A quadcopter's battery, up to 1.5 kg, rides on this deck under two 30 mm straps that loop round it. Taking y toward the tail from the craft's centre, the deck rests on eight 6 mm columns with M3 threads at (±16, -82), (±20, ±34.5) and (±11.5, 107). Two camera plates 2.5 mm thick reach up into it at x ±10.75 with tabs 5 mm long, centred on y -78.5 and 2 mm high. The battery leads rise at the tail through a plastic liner 16 mm wide, which starts at y 94 and is open to the rear. At full thrust the battery presses down with 66.5 N for each kilogram. Yearly need: 2,000.

At full thrust the pack presses with 1.5 x 66.5 = 100 N. Taken as a point load midway along the longest span, the 72.5 mm from the middle columns to the tail's, on the 23 mm or more of plate left beside a window, that gives 100 x 72.5 / 4 / (23 x 2² / 6) = 118 MPa. A 2 mm sheet of 7075-T6, which yields at about 500, is enough, and it matches the height of the camera plates' tabs. It is routed and anodised.

The deck is 47 mm wide at the middle columns and draws in to 42 mm between them, so the front strap sits in a waist and can't wander. Behind them it narrows to 36 mm for the second strap.

The tail notch is 16.6 mm wide, 0.3 mm clear of the liner on each side. The tab slots are 0.25 mm over the tabs, with 1.6 mm drilled corners. Three diamond windows and an arrow toward the nose take out mass.

The model, in CadQuery:

```python
"""Top plate."""

import cadquery as cq

TOP_T = 2
CHEEK_T = 2.5
M3_CLEAR = 3.2
NOSE_COLUMN, ARM_COLUMN, TAIL_COLUMN = (16, -82), (20, 34.5), (11.5, 107)
RELIEF_D, TAB_PLAY = 1.6, 0.25
NOTCH_W, NOTCH_Y, NOTCH_R = 14, 95, 5  # the battery leads' way through the top plate
NOTCH_LIP, NOTCH_PLAY = 1, 0.3  # the plastic liner's wall keeps them off the plate's edge
NOTCH_RIM = NOTCH_LIP + NOTCH_PLAY
TOP_HALF = [(0, -80, 5), (9, -90, 3), (15.5, -90, 4), (20.5, -84, 4), (20.5, -60, 30), (23.5, -40, 10), (23.5, -30, 10), (21, -20, 20), (21, 14, 20),
            (23.5, 29, 10), (23.5, 41, 10), (18, 62, 20), (18, 105, 4), (14.5, 112, 3), (NOTCH_W / 2 + NOTCH_RIM, 112, 2),
            (NOTCH_W / 2 + NOTCH_RIM, NOTCH_Y - NOTCH_RIM, NOTCH_R + NOTCH_RIM)]
ARROW = [(0, -61, 0.8), (5.5, -51.5, 0.8), (0, -53, 4)]  # the window that points forward
VENT = [(0, -10, 2), (8, 0, 2), (0, 10, 2)]
TOP_VENTS_Y = (-8, 16, 58)
CAMERA_W = 19
CHEEK_X = (CAMERA_W + CHEEK_T) / 2
TOP_TAB = (-81, -76)


def mirrored(half):
    """A whole outline from its +x half."""
    return [*half, *[(-x, y, r) for x, y, r in reversed(half) if x]]


def pair(x, y):
    return [(x, y), (-x, y)]


def four(x, y):
    return [*pair(x, -y), *pair(x, y)]


def outline(corners):
    """A sketch within straight lines, each corner rounded by its own radius."""
    points = [c[:2] for c in corners]
    sketch = cq.Sketch().polygon([*points, points[0]])
    for x, y, r in corners:
        sketch = sketch.reset().vertices(cq.selectors.NearestToPointSelector((x, y, 0))).fillet(r)
    return sketch.reset()


def tab_slot(tab):
    """Middle, size and corners of the slots for a camera plate's tab."""
    width, length, y = CHEEK_T + TAB_PLAY, tab[1] - tab[0] + TAB_PLAY, sum(tab) / 2
    inset = RELIEF_D / 4
    corners = [(x + a, y + b) for x in (CHEEK_X, -CHEEK_X) for a, b in four(width / 2 - inset, length / 2 - inset)]
    return pair(CHEEK_X, y), (width, length), corners


COLUMNS = [*pair(*NOSE_COLUMN), *four(*ARM_COLUMN), *pair(*TAIL_COLUMN)]

places, size, reliefs = tab_slot(TOP_TAB)
vent = outline(mirrored(VENT))
windows = (
    cq.Workplane("XY")
    .placeSketch(outline(mirrored(ARROW)), *[vent.moved(cq.Location((0, y, 0))) for y in TOP_VENTS_Y])
    .extrude(TOP_T)
)

result = (
    cq.Workplane("XY")
    .placeSketch(outline(mirrored(TOP_HALF)))
    .extrude(TOP_T)
    .cut(windows)
    .pushPoints(places)
    .rect(*size)
    .cutBlind(TOP_T)
    .pushPoints(COLUMNS)
    .circle(M3_CLEAR / 2)
    .cutBlind(TOP_T)
    .pushPoints(reliefs)
    .circle(RELIEF_D / 2)
    .cutBlind(TOP_T)
)
```
